- Insulates the live nut that holds a welding torch's neck, and is the grip by which fingers turn it.
- Datum: the nut's end toward the neck; positive toward the neck, in mm.
- Nut: plain cylinder 28.96 across, from 0 to −26. The cover stays on it for good.
- Torch side: bare live brass shows from −26 to −31. From −31 to −38 lies the nose of an insulating sleeve, 28.4 across, which steps up to 35 at −38.
- Neck side: a dead steel jacket, 20.6 across, starts at +5. Between it and the nut, the live tube lies bare for 0.5 and then in thin insulation.
- No finger may touch live metal with the nut tight.
- About 3 N m by hand, in gloves. Radiant heat from the arc, and spatter.
- 400 a year.

The cover has to insulate, stand heat and spatter, and take a gloved grip. A thermoplastic could soften this close to the arc, so I turn it from phenolic laminate and bond it on the nut.

Its length comes from the gaps it must hide. Toward the torch it runs to −36 mm, which laps the sleeve's nose by 5 mm and stops 2 mm before the step, so it never holds the nut off its seat. Toward the neck it runs to +9 mm and laps the dead jacket by 4 mm. There the bore narrows to 21 mm, a gap of about 0.2 mm round the jacket.

The body is 35 mm across, flush with the sleeve behind it, with a 3 mm wall over the nut. The front tapers to 25 mm.

Eight flutes, 1 mm deep and open at the front, give the fingers hold. They leave 2 mm of laminate over the live nut.

The part in CadQuery (millimetres):

```python
"""Nut cover. The datum, the nut's end toward the neck, lies at z = 235 here; +z points toward the neck."""

import cadquery as cq

LEAD = 0.5  # lead-in chamfer

NUT_D, NUT_Z, NUT_COVER_D, NUT_COVER_Z = 29, (209, 235), 35, (199, 244)
NUT_COVER = [
    (NUT_D / 2, NUT_COVER_Z[0] + LEAD),
    (NUT_D / 2 + LEAD, NUT_COVER_Z[0]),
    (NUT_COVER_D / 2 - 1, NUT_COVER_Z[0]),
    (NUT_COVER_D / 2, NUT_COVER_Z[0] + 1),
    (NUT_COVER_D / 2, NUT_Z[1]),
    (25 / 2, NUT_COVER_Z[1]),
    (21 / 2, NUT_COVER_Z[1]),
    (21 / 2, NUT_Z[1]),
    (NUT_D / 2, NUT_Z[1]),
]

finger_flutes = (
    cq.Workplane("XY", origin=(0, 0, NUT_COVER_Z[1]))
    .polarArray(NUT_COVER_D / 2 + 3.5, 0, 360, 8)
    .circle(4.5)
    .extrude(-30)
)

result = (
    cq.Workplane("XZ")
    .polyline(NUT_COVER)
    .close()
    .revolve(360, (0, 0, 0), (0, 1, 0))
    .cut(finger_flutes)
)
```
